A steered wheel hangs from a crossed roller bearing, and this part holds the bearing's split outer ring up against the chassis. Measured down from the underside of the chassis' mounting plate, the ring (100 mm outside, 85.2 mm inside) lies from 3 to 16 mm, a fixed collar of 99.96 mm presses on its top face, a turning sleeve of 79 mm passes out below it, and the turning yoke's top lies at 21.5 mm; the plate has twelve 4.5 mm holes on a 112 mm circle, and covers alongside leave a 125 mm opening. The worst wheel brings 790 N m of tilt and 2.6 kN upward, outdoors, and 240 housings are needed a year.

The split ring must be clamped firmly, so the housing must not touch the plate first: its top face stays 0.5 mm below it, and all screw force goes through the ring into the collar.

It is a round part with one precise bore, turned from 6061-T6 tube and anodised. The bore is 100.02 mm and 15.5 mm deep, which takes the 13 mm ring and 2.5 mm of the collar. The shoulder is 5 mm wide and ends at 90 mm diameter, so it bears on the outer ring only; a 1 mm step below it keeps clear of the turning ring. The 80 mm opening leaves 0.5 mm round the sleeve, and the 20 mm height leaves 1 mm to the yoke.

Tilt puts about 4 x 790/(12 x 0.112) = 2.4 kN on the worst of twelve M4 screws, so their threads are 13 mm deep. The upward load goes into the collar, not these screws.

CAD program (build123d, mm):

```python
"""Kingpin housing. z points up, and z = 0 is its top face, 0.5 below the underside of the mounting plate."""

import math
from functools import cache
from build123d import *

Z = Vector(0, 0, 1)
KINGPIN_D = 100
KINGPIN_Z = (-15.5, -2.5)
KINGPIN_SHOULDERS = (39.5, 45)
CASE_R, CASE_H, CASE_PCD, CASE_SCREWS, CASE_THREAD = 61, 20, 112, 12, 13
POT_FLANGE_TOP = 15


def at(point, way=Z, x=None):
    """A place with its z axis along way."""
    return Location(Plane(origin=point, z_dir=way, x_dir=x))


def circle_of(pcd, count, z=0, way=Z, start=0):
    """Places on a bolt circle about z."""
    turns = [math.radians(start + 360 * k / count) for k in range(count)]
    return [at((pcd / 2 * math.cos(t), pcd / 2 * math.sin(t), z), way) for t in turns]


def outline(points):
    """A face from corners (u, v) or (u, v, radius)."""
    ends, edges = [], []
    for a, b, c in zip([points[-1], *points], points, [*points[1:], points[0]]):
        p, r = Vector(*b[:2]), b[2] if len(b) > 2 else 0
        u, v = (Vector(*a[:2]) - p).normalized(), (Vector(*c[:2]) - p).normalized()
        half = math.radians(u.get_angle(v)) / 2
        back = r / math.tan(half) if r else 0
        ends.append((p + u * back, p + v * back))
        if r:
            edges.append(Edge.make_three_point_arc(p + u * back, p + (u + v).normalized() * (r / math.sin(half) - r), p + v * back))
    edges += [Edge.make_line(a[1], b[0]) for a, b in zip(ends, [*ends[1:], ends[0]]) if (a[1] - b[0]).length > 1e-6]
    return Face(Wire(edges))


def chamfered(points):
    """A turned profile: a corner (r, z, size) becomes the two ends of its chamfer."""
    out = []
    for a, b, c in zip([points[-1], *points], points, [*points[1:], points[0]]):
        toward = lambda q: tuple(b[k] + (q[k] - b[k]) * b[2] / math.dist(q[:2], b[:2]) for k in (0, 1))
        out += [toward(a), toward(c)] if len(b) > 2 else [tuple(b)]
    return out


def turn(profile, mode=Mode.ADD):
    """Revolves a profile (r, z) about z."""
    revolve(Plane.XZ * outline(chamfered(profile)), Axis.Z, mode=mode)


def drill(places, d, depth=12):
    """Holes that reach depth to either side of each place."""
    with Locations(*places):
        Hole(d / 2, depth)


CASE_HOLES = circle_of(CASE_PCD, CASE_SCREWS, POT_FLANGE_TOP, start=15)
KINGPIN_HOUSING = [(KINGPIN_SHOULDERS[0] + 0.5, -CASE_H, 0.4), (CASE_R - 7, -CASE_H), (CASE_R, 5 - CASE_H), (CASE_R, 0, 0.5), (KINGPIN_D / 2 + 0.01, 0, 0.5),
                   (KINGPIN_D / 2 + 0.01, KINGPIN_Z[0]), (KINGPIN_SHOULDERS[1], KINGPIN_Z[0]), (KINGPIN_SHOULDERS[1], KINGPIN_Z[0] - 1),
                   (KINGPIN_SHOULDERS[0] + 0.5, KINGPIN_Z[0] - 1)]


@cache
def make_kingpin_housing():
    with BuildPart() as housing:
        turn(KINGPIN_HOUSING)
        drill(CASE_HOLES, 4, POT_FLANGE_TOP + CASE_THREAD)
    return housing.part


result = make_kingpin_housing()
```
